A machine tool's control console stands on a post at the end of a hollow swinging arm. This part closes the arm's upper side. Lengths run from the pivot axis along the arm.

- The arm's two upright sides stand 63.92 mm apart inside and 70 mm outside. They run from 0 to 397 mm, and the new part must lie flush with their upper edges.
- At 0 stands the pivot hub, 63.92 mm in diameter, which passes up beyond those edges.
- At 362 mm the post stands on the part: a tube of 70 mm with a 4 mm wall.
- An end wall closes the arm at 397 mm, where the arm is 120 mm deep.
- A cable braid 14.5 mm thick turns up from the arm into the post, and twists as the console swivels through 120 degrees.
- Somebody may push the console's top edge with 200 N in any direction, 1172 mm above the part.
- Oil mist and splashes reach the arm.
- We build 50 a year.

The part has to close the box between the sides, carry the post and let the cables through. A push across the arm gives about 200 N x 1.17 m = 234 N m of twist. An open channel would resist that poorly. In the closed box the shear is 234 000 / (2 x 67 x 117) = 15 N/mm, or about 5 MPa in 3.04 mm plate.

It is a flat blank of S235, laser-cut, welded in and powder-coated with the arm. It fills the 63.92 mm between the sides and ends at 397 mm, flush with the post's far edge.

The other end is hollowed to the hub's diameter, so that a seam can follow the hub. I start the plate 15 mm ahead of the pivot axis. Its two horns then end 3.7 mm wide; carried back to the axis, they would taper to nothing and burn away in welding. This leaves a slit on each side of the hub, 15 mm long and up to 3.7 mm wide, where oil would run into the arm. The hub's seam therefore goes on to the axis and fills both with weld.

The cable hole is 40 mm. It gives the 14.5 mm braid room to turn and twist, and leaves 11 mm of plate inside the post's bore. Left as the laser cuts them, its edges would be sharp, and the twisting braid would chafe through on them. Both are rounded to 1 mm on the loose blank, because once it is welded in, the closed arm and the post keep tools away from them.

The part in build123d (millimetres):

```python
"""Arm top. x runs along the arm from the pivot axis, and z up from the floor."""

from build123d import *

PLATE = 3.04  # 11 gauge
ARM_REACH = 362
ARM_W = 70
ARM_Z = (175, 363)
ARM_TOP_START = 15  # from here back to the axis, the hub's seam fills the slits beside the hub
POST_CABLE_HOLE = 40
CABLE_EDGE = 1  # radius of the hole's edges, for the twisting braid
X, Y, Z = Vector(1, 0, 0), Vector(0, 1, 0), Vector(0, 0, 1)
CUT = Mode.SUBTRACT


def about(half, middle=0):
    return middle - half, middle + half


def mid(span):
    return sum(span) / 2


def extent(span):
    return span[1] - span[0]


def facing(at, way, x_dir=None):
    """The place at a point with its z along way."""
    return Plane(at, x_dir=x_dir or (Y if abs(way.X) > 0.5 else X), z_dir=way).location


def block(x, y, z, mode=Mode.ADD):
    with Locations((mid(x), mid(y), mid(z))):
        Box(*(abs(extent(s)) for s in (x, y, z)), mode=mode)


def rounds(d, starts, way, length, mode=Mode.ADD):
    with Locations([facing(at, way) for at in starts]):
        Cylinder(d / 2, length, align=(Align.CENTER, Align.CENTER, Align.MIN), mode=mode)


def disc(d, z, mode=Mode.ADD):
    rounds(d, [(0, 0, z[0])], Z, extent(z), mode)


half, z = ARM_W / 2 - PLATE, (ARM_Z[1] - PLATE, ARM_Z[1])
with BuildPart() as p:
    block((ARM_TOP_START, ARM_REACH + ARM_W / 2), about(half), z)
    disc(2 * half, z, CUT)
    rounds(POST_CABLE_HOLE, [(ARM_REACH, 0, z[0])], Z, PLATE, CUT)  # cable
    fillet(p.edges().filter_by(GeomType.CIRCLE).sort_by(Axis.X)[-2:], CABLE_EDGE)

result = p.part
```
